- Conductor of an induction motor's rotor: bars through a laminated core, joined at both ends. It should also stir the air inside the closed motor and give places for balancing weights.
- Core: 64 mm long, 66.4 across, with 22 closed slots of 45 mm², reaching from 18.25 to 32.75 radius and twisted 15 degrees from end to end.
- Beyond each end face of the core: windings from 35.3 radius outward, for 24.5 mm. Their slot insulation reaches in to 34.5 for the first 2.5 mm, and paper barriers, 13 and 19.25 mm out, reach in to 34. At the front, a shaft collar 23 across.
- Up to 1,500 rpm, either way round.
- The motor's housing is of A380 aluminium. Low cost counts for more here than the last few per cent of efficiency.

Twisted bars in closed slots cannot be pushed in, so the cage is cast in place, through the core. For cost it shares the housing's alloy, A380, which conducts less than half as well as pure aluminium, and the end rings are sized for that.

A ring carries about 1.8 times the current of a bar. At 9 mm high, from 14 to 32.8 radius, it has 165 mm², or 3.7 times a bar's section, so it adds little resistance. It covers the slots fully, and clears the shaft's collar by 2.5 mm and the windings' slot insulation by 1.7, or 1.4 at the corners of the gate lands.

Each ring has eight flat radial blades, 6.5 mm high, which stir the air equally in both directions. Between them stand eight pegs, 4 mm thick and 5 high, for balancing washers. Rings, blades and pegs are drafted. Two opposite lands on the rim take the gate and its counterweight.

The part in CadQuery (millimetres):

```python
"""Rotor cage."""

import math
import cadquery as cq

CORE_DRAFT = 3  # degrees, on the end rings and the pegs
STACK = 64
SLOTS = 24
BARS = 22
SKEW = 360 / SLOTS
BAR_OUT, BAR_IN = (30.4, 2.35), (19, 0.75)  # centre and radius of a bar's round ends
RING_IN, RING_OUT, RING_H = 14, 32.8, 9
BLADES, BLADE_AT, BLADE_L, BLADE_H, PEG_D, PEG_H = 8, 27.5, 7, 6.5, 4, 5  # balancing pegs stand between the blades
GATE_LAND = (9, 3.5)


def slope(length, angle):
    return length * math.tan(math.radians(angle))


def rotor_bars():
    (r0, a), (r1, b) = BAR_IN, BAR_OUT
    bar = (
        cq.Workplane("XY")
        .moveTo(r1, -b)
        .threePointArc((r1 + b, 0), (r1, b))
        .lineTo(r0, a)
        .threePointArc((r0 - a, 0), (r0, -a))
        .close()
        .twistExtrude(STACK, SKEW)
        .val()
    )
    return cq.Workplane("XY").polarArray(0, 0, 360, BARS).eachpoint(lambda loc: bar.moved(loc), True)


def cage_ends():
    """The two shorting rings with their blades."""
    lean = slope(RING_H, CORE_DRAFT)
    ring = (
        cq.Workplane("XZ")
        .polyline([(RING_IN, 0), (RING_IN + lean, -RING_H), (RING_OUT - lean, -RING_H), (RING_OUT, 0)])
        .close()
        .revolve(360, (0, 0, 0), (0, 1, 0))
        .faces("<Z")
        .edges()
        .fillet(1)
    )

    blade = (
        cq.Workplane("XY", origin=(0, 0, -RING_H - BLADE_H))
        .placeSketch(cq.Sketch().rect(BLADE_L, 2).vertices().fillet(0.8))
        .extrude(BLADE_H + 0.5, taper=-2)
        .val()
    )
    blades = cq.Workplane("XY").polarArray(BLADE_AT, 0, 360, BLADES).eachpoint(lambda loc: blade.moved(loc), True)

    peg = cq.Solid.makeCone(
        PEG_D / 2, PEG_D / 2 - slope(PEG_H, CORE_DRAFT), PEG_H, cq.Vector(0, 0, -RING_H), cq.Vector(0, 0, -1)
    )
    pegs = (
        cq.Workplane("XY")
        .polarArray(BLADE_AT, 180 / BLADES, 360, BLADES)
        .eachpoint(lambda loc: peg.moved(loc), True)
    )

    # land where the gate is sheared off, and its counterweight
    lands = (
        cq.Workplane("XY", origin=(0, 0, -GATE_LAND[1]))
        .rarray(2 * (RING_OUT - 1.5), 1, 2, 1)
        .box(3, *GATE_LAND, centered=(True, True, False))
    )

    end = ring.union(blades).union(pegs).union(lands)
    return end.mirror("XY", (0, 0, STACK / 2), union=True)


result = cage_ends().union(rotor_bars())
```
